- Brings a drawer slide out from the side wall of a TV console, level with the frame stile in front of it.
- Datum: the stile's rear face, and the wall's inner face.
- The stile stands 26 mm out from the wall.
- Slide: 400 mm long and 35 mm high, starting at the stile. Its 4 mm screws enter 14.8 mm, at 35, 99, 195 and 323 mm.
- Wall: 24 mm solid wood, grain upright. Its depth changes by up to 0.8% with the seasons.
- Back panel: 432 mm behind the stile.
- Loads: 100 N forward when the drawer hits its stop; up to 500 N down at the foremost slide screw when a child hangs on this end of the open drawer.
- 300 a year, hidden.

The wall moves in depth and the packer, with its grain lengthwise, does not. Screwed fast at both ends, it could split the wall. So it has two round holes near the front, 68 and 128 mm behind the stile, and a slot at 368 mm. Over those 300 mm the wall moves 2.4 mm, and the slot allows 4 mm each way.

The packer is acacia strip, 400 × 50 × 26 mm: the slide's length, and the stile's projection. The 50 mm height leaves wood above and below the 35 mm slide.

The fixing holes are counterbored to leave 10 mm under the screw heads, so the heads lie below the slide and a 25 mm screw still enters the wall by 15 mm. The slide's pilot holes are 15.5 mm deep and lie clear of the fixing holes.

The part in FreeCAD (millimetres):

```python
"""Slide packer. X runs rearward from the middle of the console's depth, with the stile's rear face at X = -203; Z = 0 is the wall's inner face."""

import FreeCAD as App
import Part
from FreeCAD import Vector

DEPTH = 470
FRONT = -DEPTH / 2
SETBACK, BORDER, BORDER_T = 12, 26, 20
FACE = FRONT + SETBACK
BEHIND = FACE + BORDER_T
CLEAR, PILOT = {3: 3.5, 4: 4.5}, {3: 2.1, 4: 2.8}
SLIDE_L = 400
SLIDE_HOLES = [35 + 32 * i for i in (0, 2, 5, 9)]
SLIDE_YS = [BEHIND + at for at in SLIDE_HOLES]
CASE_SLIDE_PILOT = 15.5
SLIDE_PACKER_H, FAST_YS, SLOT_Y = 50, [-135, -75], 165
SLOT_PLAY, HEAD_ROOM, HEAD_Z = 8, 10, 10


def slot(x, z, play, width, height):
    """Upright slot along X, centred on (x, 0), with its round ends' centres play apart."""
    a, b, r = x - play / 2, x + play / 2, width / 2
    edges = [
        Part.LineSegment(Vector(a, -r, z), Vector(b, -r, z)).toShape(),
        Part.Arc(Vector(b, -r, z), Vector(b + r, 0, z), Vector(b, r, z)).toShape(),
        Part.LineSegment(Vector(b, r, z), Vector(a, r, z)).toShape(),
        Part.Arc(Vector(a, r, z), Vector(a - r, 0, z), Vector(a, -r, z)).toShape(),
    ]
    return Part.Face(Part.Wire(edges)).extrude(Vector(0, 0, height))


packer = Part.makeBox(SLIDE_L, SLIDE_PACKER_H, BORDER, Vector(BEHIND, -SLIDE_PACKER_H / 2, 0))

for y in FAST_YS:
    packer = packer.cut(Part.makeCylinder(CLEAR[4] / 2, BORDER, Vector(y, 0, 0)))
    packer = packer.cut(Part.makeCylinder(HEAD_ROOM / 2, BORDER - HEAD_Z, Vector(y, 0, HEAD_Z)))

packer = packer.cut(slot(SLOT_Y, 0, SLOT_PLAY, CLEAR[4], BORDER))
packer = packer.cut(slot(SLOT_Y, HEAD_Z, SLOT_PLAY, HEAD_ROOM, BORDER - HEAD_Z))

# Pilot holes for the 4 mm screws
for y in SLIDE_YS:
    packer = packer.cut(
        Part.makeCylinder(PILOT[4] / 2, CASE_SLIDE_PILOT, Vector(y, 0, BORDER - CASE_SLIDE_PILOT))
    )

result = packer
Part.show(result)
```
